Please design the lower half of a prosthetic thumb, 250 a year. Datum: the pivot axis and the middle plane of the drive link.

It turns on a 3 mm pin, in a bush of 5.03 mm outside, between frame cheeks 4.5 mm to the outer side and 6.6 to the inner. The outer cheek is 4.1 mm thick and rounded 4.2 mm about the pivot. The link is 3 mm thick; its 3 mm pin lies 11.2 mm below the pivot and 4.3 away from the fingers.

The thumb's upper bar is 4 mm thick, centred 10.6 mm to the outer side. Its square end starts 15.5 mm above the pivot, with a 4 mm hole at 18.6. That end reaches 4.3 mm away from the fingers and 3.5 toward them, and is chamfered 0.5 mm along both faces. The hole's pin has a head of 5.5 × 0.8 mm on the inner side, and an M2.5 countersunk screw draws it in from the outer side. A return spring's post, 2 mm at its shank, goes into the outer side at 13.1, 0.9 toward the fingers. A 4 × 5 mm strain gauge needs a flat at 11 on the side away from the fingers.

The pinch is 100 N, 50 mm above the pivot. The link pushes or pulls with 490 N. Sweat is likely.

The bar lies outside the frame and the link inside it, so the piece has a sideways step. Its hub is 10.7 mm wide and fills the space between the cheeks. From 8.7 mm above the pivot, clear of the outer cheek's round end, it reaches out to a fork.

The pinch bends the fork joint with 100 N × 31 mm = 3.1 N m. A pin alone would let the bar turn. The fork therefore has a square floor at 15.5 mm, on which a corner of the bar bears with roughly 0.75 kN. A pin in reamed holes takes the reaction through both cheeks, which are about 3 mm thick. The floor's corners are rounded only 0.5 mm, so that the bar's 0.5 mm chamfers clear them. Rounds of 0.8 mm would catch the chamfers and hold the bar 0.12 mm off the floor, which would put the pin's holes out of line.

The link runs in a 3.2 mm slot, so its pin is held on both sides. The back is flat for the gauge.

7075-T6 keeps the moving thumb light. Left bare it would pit in sweat, the more so beside a bronze bush and steel pins. It is therefore anodised and sealed, with the bores and the gauge's flat masked, as glue holds poorly on a sealed coat. The bush, pins and post go in wet with sealant, and the gauge's protective coating must cover all of the bare flat. The plan and the fork are milled from the back, then outline, bores and slot from the side. The fork's corners take a 1 mm cutter with 9 mm of reach, so the back is faced first.

CAD program (CadQuery, mm):

```python
"""Thumb root.

The origin is on the pivot axis, 2 mm to the inner side of the link's middle plane. X points toward the fingers, which is the pad's side,
Y up the thumb and Z to the inner side. A station is a place along Z.
Anodised and sealed, except in the bores and on the gauge's flat at the back, which are masked.
"""

import math
import cadquery as cq

RUN = 0.04
TIGHT = 0.02


def polar(radius, angle, centre=(0, 0)):
    return centre[0] + radius * math.cos(math.radians(angle)), centre[1] + radius * math.sin(math.radians(angle))


def bearing_of(start, end):
    return math.degrees(math.atan2(end[1] - start[1], end[0] - start[0]))


THUMB_CRANK = polar(12, -111)  # the link pin on the thumb root
CRANK_NOSE, CRANK_HEEL = 3.2, (1.3, -2, 3)
LINK_SIDES = (-3.6, -0.4)
THUMB_PIN_D, THUMB_BUSH, ROOT_HALF, ROOT_END_AT = 3, 5, 4.3, 22.2
ROOT_SIDES, ROOT_LEFT, ROOT_SHOULDER = (-6.3, 4.4), -17.5, (-14.2, 11.5)
THUMB_MID, THUMB_THICK = -12.6, 4
THUMB_ROOT = [(0, 0, ROOT_HALF), (-ROOT_HALF - 3, -3, -3), (*THUMB_CRANK, CRANK_NOSE), CRANK_HEEL, (ROOT_HALF - 1.5, ROOT_END_AT - 1.5, 1.5), (1.5 - ROOT_HALF, ROOT_END_AT - 1.5, 1.5)]
ROOT_PLAN = [(ROOT_SIDES[0], -16, 0), (ROOT_SIDES[1], -16, 0), (ROOT_SIDES[1], 9, 7), (-7.5, 17, 3), (-7.5, 24, 0), (ROOT_LEFT, 24, 0), (ROOT_LEFT, ROOT_SHOULDER[1], 1),
             (*ROOT_SHOULDER, 1.6), (ROOT_SHOULDER[0], 8.7, 0.5), (ROOT_SIDES[0], 8.7, 2.2)]
FORK_MOUTH = 17.3
FORK_ROUND = 0.5  # no more than the bar's chamfers, which would otherwise hold it off the floor
FORK_FLOOR, FORK_LIP = 15.5, 3.5  # under a lip on the pad's side the fork runs on to a square floor, on which either corner of the bar bears
FORK_SCREW, THUMB_POST = (0, 18.6), (0.9, 13.1)
FORK_PIN_D, FORK_PIN_HEAD = 4, (5.5, -8.3, -7.5)  # a ground pin in reamed holes takes the shear through both cheeks, and the screw only draws it in
CRANK_SLOT = [(-12, -5), (8, -7.5)]  # floor of the link's slot


def wrap(circles, plane="XY"):
    """The outline of a band laid anticlockwise round circles (x, y, r); r = 0 is a corner, r < 0 a hollow."""
    runs = []
    for a, b in zip(circles, circles[1:] + circles[:1]):
        way = bearing_of(a, b) + math.degrees(math.asin(max(-1, min(1, round((a[2] - b[2]) / math.dist(a[:2], b[:2]), 12)))))
        runs.append((polar(a[2], way - 90, a), polar(b[2], way - 90, b), way))
    band = cq.Workplane(plane).moveTo(*runs[0][0])
    for (start, end, way), (onward, _, next_way), (x, y, r) in zip(runs, runs[1:] + runs[:1], circles[1:] + circles[:1]):
        if math.dist(start, end) > 1e-4:
            band = band.lineTo(*end)
        if math.dist(end, onward) > 1e-4:
            turn = (next_way - way + 180) % 360 - 180
            band = band.threePointArc(polar(r, way + turn / 2 - 90, (x, y)), onward)
    return band.close()


def outline(corners, plane="XY"):
    """A polygon, anticlockwise, with a radius at each corner (x, y, r)."""
    circles = []
    for before, (x, y, r), after in zip(corners[-1:] + corners[:-1], corners, corners[1:] + corners[:1]):
        way = bearing_of(before, (x, y))
        turn = (bearing_of((x, y), after) - way + 180) % 360 - 180
        r = math.copysign(r, turn)
        circles.append((*polar(r / math.cos(math.radians(turn / 2)), way + 90 + turn / 2, (x, y)), r))
    return wrap(circles, plane)


def from_pad(x=0):
    """A plane seen from the pad's side, with points (station, along the thumb)."""
    return cq.Plane(origin=(x, 0, 0), xDir=(0, 0, 1), normal=(-1, 0, 0))


def pin(point, d, start, end):
    """A plain round tool between two stations."""
    return cq.Workplane("XY", origin=(*point, start)).circle(d / 2).extrude(end - start)


def cone(point, d, z, tip, tip_d=0):
    """Drill points and countersinks: d across at z, running out at tip."""
    return cq.Workplane(obj=cq.Solid.makeCone(d / 2, tip_d / 2, tip - z, cq.Vector(*point, z), cq.Vector(0, 0, 1)))


FORK_SIDES = (THUMB_MID - (THUMB_THICK + RUN) / 2, THUMB_MID + (THUMB_THICK + RUN) / 2)

root = wrap(THUMB_ROOT).extrude(20, both=True).intersect(outline(ROOT_PLAN, from_pad()).extrude(12, both=True))

for floor, roof in ((FORK_MOUTH, ROOT_HALF + 1), (FORK_FLOOR, FORK_LIP)):
    fork = [*[(side, floor, FORK_ROUND) for side in FORK_SIDES], *[(side, 30, 0) for side in FORK_SIDES[::-1]]]
    root = root.cut(outline(fork, from_pad(roof)).extrude(12))

link_slot = (
    cq.Workplane("XY", origin=(0, 0, LINK_SIDES[0]))
    .polyline([*CRANK_SLOT, (CRANK_SLOT[1][0], -30), (CRANK_SLOT[0][0], -30)])
    .close()
    .extrude(LINK_SIDES[1] - LINK_SIDES[0])
)

root = (
    root.cut(link_slot)
    .cut(pin((0, 0), THUMB_BUSH, *ROOT_SIDES))
    .cut(pin(THUMB_CRANK, THUMB_PIN_D - TIGHT, *ROOT_SIDES))
    .cut(pin(FORK_SCREW, FORK_PIN_D - TIGHT, ROOT_LEFT, 0))
    .cut(pin(FORK_SCREW, FORK_PIN_HEAD[0] + 0.5, FORK_PIN_HEAD[1], 0))
    .cut(cone(FORK_SCREW, 5.6, ROOT_LEFT, ROOT_LEFT + 2.8))
    .cut(pin(THUMB_POST, 2, ROOT_LEFT, ROOT_LEFT + 4.5))
    .cut(cone((0, 0), THUMB_BUSH + 0.6, ROOT_SIDES[0], ROOT_SIDES[0] + 0.3, tip_d=THUMB_BUSH))
)

result = root
```
